Each leg of a compactor's handle swings on rubber, and the rubber needs a hard core that the fixing screw can clamp.

From the deck outward, on one axis: a washer 2.5 mm thick, your part, another washer, and the head of an M12 screw. The washers are 24 mm across with a 13 mm hole. The screw clamps with about 35 kN.

Round your part sit two rubber bushes in a leg eye of 37 mm bore. They measure 42 mm over their flanges, and will be moulded to suit your diameter; leave at least 9 mm of rubber all round. The leg must swing freely when the screw is tight.

Someone leaning on the handle puts 2.7 kN across the middle of your part. It works outdoors in mud. Two per machine, so 4,000 a year.

The clamp force decides the steel. A tube 18 mm outside and 13 mm inside has 122 mm² of section, so 35 kN presses it with 287 MPa. Mild steel yields at 235, so it is 42CrMo4, turned and zinc plated.

The 18 mm diameter leaves 9.5 mm of rubber in the eye, and the 13 mm bore clears the screw by 0.5 mm all round.

It is 42.6 mm long, 0.6 mm more than the bushes. The washers then seat on steel and leave the rubber flanges free, so the leg swings with the screw tight.

Leaning bends it at the deck end: 2.7 kN × 21.3 mm / 417 mm³ = 138 MPa. That is less than the clamping pressure, so the joint stays shut.

The part in OpenSCAD (millimetres):

```openscad
// Pivot sleeve.

$fn = 96;

EYE_L = 34;
BUSH_FLANGE = 4;
SLEEVE_D = 18;
SLEEVE_WALL = 2.5;

SLEEVE_L = EYE_L + 2 * BUSH_FLANGE + 0.6;
outside = SLEEVE_D;
bore = SLEEVE_D - 2 * SLEEVE_WALL;
length = SLEEVE_L;

eps = 0.01;

difference() {
    cylinder(d = outside, h = length);
    translate([0, 0, -eps])
        cylinder(d = bore, h = length + 2 * eps);
}
```
